A small lead-screw motor drives a syringe's plunger from above. This shelf carries it on a moving carriage. Datum: syringe axis, x right, y back.

The motor is NEMA 14 (four M3 on a 26 mm square, pilot 22) and stands on top with its screw pointing down at (-25, 3.5). A 4 mm guide rod passes at (-10, 3.5). The shelf hangs on an upright plate whose face is at y = 12. That plate has a groove 8 mm high and 1 deep, M3 clearance holes at x = 1.5 and 13.5, and a hole for a 3 mm dowel at x = 7.5, all at the groove's mid-height; it runs from x = -3 to 18. A cable trough screws to the shelf's left end with two M3 at y = -3 and 10.

A door stands at y = -16, and a fixed block begins at y = 23. Peak screw thrust is 40 N. Quantity: 200 a year.

Thrust acts at x = -25 but the seat is around x = 7.5, so the shelf is a short cantilever that must keep screw and guide rod parallel. It is milled from 6061, 8 mm thick to fill the groove, with the 22 mm pilot and the 4 mm rod hole reamed in the same piece.

Under the motor it is 36 mm square, from y = -14.5 to 21.5, which leaves 1.5 mm to both door and block. To the right of x = -7 it narrows to an arm that ends in the groove; its front edge slants, from 27.5 mm deep at the neck to 15 at the right end. Where the plate begins, at x = -3, 40 N × 22 mm = 880 N·mm on a 25.5 x 8 section gives 3.2 MPa. Radii of 3 and 3.5 mm ease the corners.

Two M3 threads and a pressed dowel in the arm's back face hold it. The left end is at x = -43, with two M3 threads for the trough.

The model, in CadQuery:

```python
"""Motor shelf."""

import cadquery as cq

PITCH = {2: 0.4, 2.5: 0.45, 3: 0.5, 4: 0.7, 5: 0.8, 6: 1, 6.35: 25.4 / 28}
CLEAR = {2: 2.4, 2.5: 2.9, 3: 3.4, 4: 4.5, 5: 5.5, 6: 6.6}
LEAD_IN = 0.3
PRESS = 0.03
NEMA14 = 26
PILOT = 22
SPINE_Y = 12
SPINE_HEAD_X = (-3, 18)
SEAT_DEPTH = 1
SEAT_TAP = 9.5
SEAT_Y = SPINE_Y + SEAT_DEPTH
SHELF_DOWEL_X = 7.5
SCREW_AT = (-25, 3.5)
GUIDE_AT = (-10, 3.5)
SHELF_T = 8
SHELF_LEFT = -43
SHELF_SCREWS = (1.5, 13.5)
TROUGH_EAR_SCREWS = (-3, 10)


def reamed(part, plane, points, d, depth=None):
    return part.copyWorkplane(cq.Workplane(plane)).pushPoints(points).cskHole(d, d + 2 * LEAD_IN, 90, depth)


def tapped(part, plane, points, m, depth):
    core, deep = m - PITCH[m], depth + 2 * PITCH[m]
    return part.copyWorkplane(cq.Workplane(plane)).pushPoints(points).cboreHole(core, m, depth, deep)


SHELF_W, SHELF_ARM_FRONT = 36, -2

front, back, neck, right = SCREW_AT[1] - SHELF_W / 2, SCREW_AT[1] + SHELF_W / 2, SHELF_LEFT + SHELF_W, SPINE_HEAD_X[1]

# corners (x, y, radius)
corners = [
    (SHELF_LEFT, front, 2),
    (neck, front, 3),
    (right, SHELF_ARM_FRONT, 3),
    (right, SEAT_Y, 0),
    (neck, SEAT_Y, 3.5),
    (neck, back, 2),
    (SHELF_LEFT, back, 2),
]
shelf = cq.Workplane("XY").polyline([(x, y) for x, y, r in corners]).close().extrude(SHELF_T)
for x, y, r in corners:
    if r:
        shelf = shelf.edges(cq.selectors.NearestToPointSelector((x, y, SHELF_T / 2))).fillet(r)

top = cq.Plane(origin=(0, 0, SHELF_T), xDir=(1, 0, 0), normal=(0, 0, 1))
seat = cq.Plane(origin=(0, SEAT_Y, SHELF_T / 2), xDir=(1, 0, 0), normal=(0, 1, 0))
left = cq.Plane(origin=(SHELF_LEFT, 0, SHELF_T / 2), xDir=(0, 1, 0), normal=(-1, 0, 0))

# NEMA 14
shelf = reamed(shelf, top, [SCREW_AT], PILOT)
motor_screws = [(SCREW_AT[0] + i * NEMA14 / 2, SCREW_AT[1] + j * NEMA14 / 2) for i in (-1, 1) for j in (-1, 1)]
shelf = shelf.copyWorkplane(cq.Workplane(top)).pushPoints(motor_screws).hole(CLEAR[3])

# guide rod
shelf = reamed(shelf, top, [GUIDE_AT], 4)

# The holes in the back, which lies in a groove of the carriage plate
shelf = tapped(shelf, seat, [(x, 0) for x in SHELF_SCREWS], 3, SEAT_TAP)
shelf = reamed(shelf, seat, [(SHELF_DOWEL_X, 0)], 3 - PRESS, 4)
shelf = shelf.copyWorkplane(cq.Workplane(seat)).pushPoints([(SHELF_DOWEL_X, 0)]).hole(2.75, 4.6)

# trough
shelf = tapped(shelf, left, [(y, 0) for y in TROUGH_EAR_SCREWS], 3, 5)

result = shelf
```
